In a two-vane air actuator, a fixed divider under the air ports separates supply from exhaust and stops the vanes. Datum: shaft axis and the chamber's middle, z=0; +y points to the ports.

It fills the space between a 10 mm hub and a 33 mm bore, with end walls at z=±15.25 and 2 mm corner radii at the bore. Each end wall has two seats, 4.8 mm across and 1.6 mm deep, at (±4.1, 11.3). A vane stops with its mid-plane 44.5° either side of +y; its rubber face lies 2.4 mm from that plane.

A rubber loop in the plane x=0, 1.6 mm wide and 2.3 mm high, must press on bore, hub and end walls with 0.25 mm squeeze. Air enters through 2 mm holes at x=±7, z=7.25, each serving the chamber on its own side.

Worst load: 351 N sideways from 1 MPa of air, at up to 60 °C. We need 20,000 a year, and it should fit either way round.

Hollows, pegs and air paths in one small wedge suit injection moulding. PBT-GF30 gives the stiffness.

The flanks lie on the vanes' stop planes. Behind them, six pockets open to the bore and thin the walls: 1.8 mm flanks and 1.2 mm ribs. The spine between the two rows stays 4.4 mm thick, so it cools last and may sink or hold voids: cut the first mouldings open there. The ports blow into these pockets. A scallop 0.9 mm deep in each flank's outer edge lets the air out, and the rest of the flank stays whole to carry bending. Scallops at both ends let the part fit either way round.

A groove 2 mm wide holds the seal; its floor lies 2.05 mm from the chamber's walls.

Two 4.6 mm pegs at each end locate it. Their outer sides are relieved by 0.15 mm, so one peg takes each end's load and always bears toward the seal, where its root is stronger. Shear there is 175 / 15.9 = 11 MPa. Bending adds more, so the root is the place to test hot.

A flat on one corner keeps the gate's mark clear of the bore.

The part in FreeCAD (millimetres):

```python
"""Resin stopper. It lies under the ports."""

import math
import FreeCAD as App
import Part
from FreeCAD import Vector

mould_draft = 0.6
seam = 0.15
edge = 0.4
lead = 0.3
mould_r = 0.5
swing, overtravel = 90, 1  # 90 +4/0: the stops stand a degree wider, so that no tolerance shortens it
bore_d = 33
hub_d = 10
chamber_from = 3.5
chamber_to = 34
bumper_t = 4.8
stopper_play, nose_y, groove_w, corner_relief = 0.15, 5.3, 2, 1.5
spine_w = 4.4
back_pocket_w = 7
back_pocket_pitch = 8.6
back_pocket_y = 9
window_w, window_depth, window_r = 7, 0.9, 2.5  # the ports' way over the resin stopper's flanks, which run on whole as its flanges
seal_h = 2.3
seal_squeeze = 0.25
resin_peg_d = 4.6
peg_h = 1.6
resin_peg_x = 4.1
peg_y = 11.3
peg_relief = 0.15  # off the outer side of each resin peg, so that it bears toward the seal, where its root is stronger
gate_x, gate_from = 8.4, 12  # a flat on one corner, on which the gate's vestige stands clear of bore and vane
wall = 1.8
rib_t = 1.2
bore_r = bore_d / 2
hub_r = hub_d / 2
chamber_len = chamber_to - chamber_from
stopper_len, groove_depth = chamber_len - 2 * stopper_play, seal_h - seal_squeeze
travel = swing + overtravel

origin = Vector(0, 0, 0)
x_axis = Vector(1, 0, 0)
z_axis = Vector(0, 0, 1)


def slope(angle):
    return math.tan(math.radians(angle))


def outline(points):
    """A closed outline."""
    return Part.Face(Part.makePolygon(points + points[:1]))


def slab(width, height, radius, at, y=0):
    """A rounded rectangle across the y axis, with its centre at (x, z)."""
    u, v = width / 2 - radius, height / 2 - radius
    corners = [(u, v), (-u, v), (-u, -v), (u, -v)]
    arcs = [Part.makeCircle(radius, Vector(cx, cy, 0), z_axis, 90 * n, 90 * n + 90) for n, (cx, cy) in enumerate(corners)]
    edges = []
    for n in range(4):
        edges += [Part.makeLine(arcs[n - 1].Vertexes[-1].Point, arcs[n].Vertexes[0].Point), arcs[n]]
    return Part.Wire(edges).rotated(origin, x_axis, 90).translated(Vector(at[0], y, at[1]))


def groove_floor():
    """The web of a stopper, which its seal goes round."""
    width, height = bore_r - hub_r - 2 * groove_depth, chamber_len - 2 * groove_depth
    web = Part.makeBox(groove_w, width, height, Vector(-groove_w / 2, hub_r + groove_depth, -height / 2))
    return web.makeFillet(lead, [e for e in web.Edges if abs(e.CenterOfMass.x) < 0.01])


def flanks(offset):
    """The wedge between the two vanes' end positions, that far from their middle planes."""
    apex = offset / math.cos(math.radians(travel / 2))
    top = apex + bore_r * slope(travel / 2)
    points = [Vector(x, y, -chamber_len) for x, y in ((0, apex), (bore_r, top), (-bore_r, top))]
    return outline(points).extrude(Vector(0, 0, 2 * chamber_len))


def back_pockets(flank_t, rib):
    """They thin a stopper's walls, all but its spine."""
    width, height = back_pocket_w, back_pocket_pitch - rib
    inset = (bore_r - back_pocket_y) * slope(1)
    pockets = []
    for x in (-(spine_w + back_pocket_w) / 2, (spine_w + back_pocket_w) / 2):
        for z in (-back_pocket_pitch, 0, back_pocket_pitch):
            mouth = slab(width, height, mould_r, (x, z), bore_r)
            bottom = slab(width - 2 * inset, height - 2 * inset, mould_r - inset, (x, z), back_pocket_y)
            pockets.append(Part.makeLoft([mouth, bottom], True, True))
    return Part.makeCompound(pockets).common(flanks(bumper_t / 2 + flank_t))


def stopper_sector(peg_d, peg_x, flank_t, rib, relief):
    """The stopper before its air paths are cut. A second one stands opposite: at each end of the stroke a vane lands on each, so the bearings take no side load from it.
    It points along +y, and fits either way round; z = 0 is the middle of the chamber."""
    back, end = bore_r - stopper_play, stopper_len / 2
    sector = flanks(bumper_t / 2).common(Part.makeCylinder(back, stopper_len, Vector(0, 0, -end)))
    sector = sector.cut(Part.makeBox(bore_d, 2 * nose_y, chamber_len, Vector(-bore_r, -nose_y, -chamber_len / 2)))
    corners = [e for e in sector.Edges if abs(e.CenterOfMass.z) < 0.01 and abs(e.CenterOfMass.x) > 1]
    sector = sector.makeFillet(mould_r, corners)
    # The ends clear the chamber's round corners, and are drafted from the pegs
    room = [(0, end + 1), (back - corner_relief - 1, end + 1), (back + 1, end - corner_relief - 1)]
    room += [(r, -z) for r, z in room[::-1]]
    sector = sector.common(outline([Vector(r, 0, z) for r, z in room]).revolve(origin, z_axis, 360))
    ends = [(y, end - abs(y - peg_y) * slope(mould_draft)) for y in (hub_r, peg_y, bore_r)]
    ends += [(y, -z) for y, z in ends[::-1]]
    sector = sector.common(outline([Vector(-bore_r, y, z) for y, z in ends]).extrude(Vector(bore_d, 0, 0)))
    # Groove for the seal
    groove = Part.makeBox(groove_w, 2 * bore_r, chamber_len, Vector(-groove_w / 2, -bore_r, -chamber_len / 2))
    sector = sector.cut(groove.cut(groove_floor()))
    sector = sector.cut(back_pockets(flank_t, rib))
    # Pegs, whose round roots lie within the lead-ins of their seats
    r, foot, top = peg_d / 2, end - peg_d * slope(mould_draft), end + peg_h
    points = [(r, foot + lead), (r, top - lead), (r - lead, top), (0, top), (0, foot - seam), (r + edge, foot - seam), (r + edge, foot), (r + lead, foot)]
    points = [Vector(x, 0, z) for x, z in points]
    bend = lead * (1 - math.sqrt(0.5))
    root = Part.Arc(points[-1], Vector(r + bend, 0, foot + bend), points[0]).toShape()
    peg = Part.Face(Part.Wire(Part.makePolygon(points).Edges + [root])).revolve(origin, z_axis, 360)
    half = peg.cut(Part.makeBox(peg_d, 2 * peg_d, 2 * end, Vector(-relief / 2, -peg_d, 0)))
    peg = half.fuse(half.mirror(Vector(-relief / 2, 0, 0), x_axis)).removeSplitter()
    pegs = []
    for x, facing in ((peg_x, 0), (-peg_x, 180)):
        for turn in (0, 180):
            pegs.append(peg.rotated(origin, z_axis, facing).rotated(origin, x_axis, turn).translated(Vector(x, peg_y, 0)))
    sector = sector.fuse(pegs).removeSplitter()
    # Flat for the gate
    return sector.cut(Part.makeBox(bore_r, bore_r, end, Vector(gate_x, 0, gate_from)))


def windows():
    """A shallow scallop in the edge of each flank lets the air out of the pocket under a port's throttle."""
    floor, out = bore_r - stopper_play - window_depth, 2 * bore_r
    scallops = []
    for side in (1, -1):
        profile = slab(out - floor, window_w, window_r, ((floor + out) / 2, side * back_pocket_pitch))
        scallops.append(Part.Face(profile).revolve(origin, z_axis, 180))
    width = spine_w + back_pocket_w
    return Part.makeCompound(scallops).cut(Part.makeBox(width, 2 * out, chamber_len, Vector(-width / 2, -out, -chamber_len / 2)))


stopper = stopper_sector(resin_peg_d, resin_peg_x, wall, rib_t, peg_relief)
stopper = stopper.cut(windows()).removeSplitter()

result = stopper
Part.show(result)
```
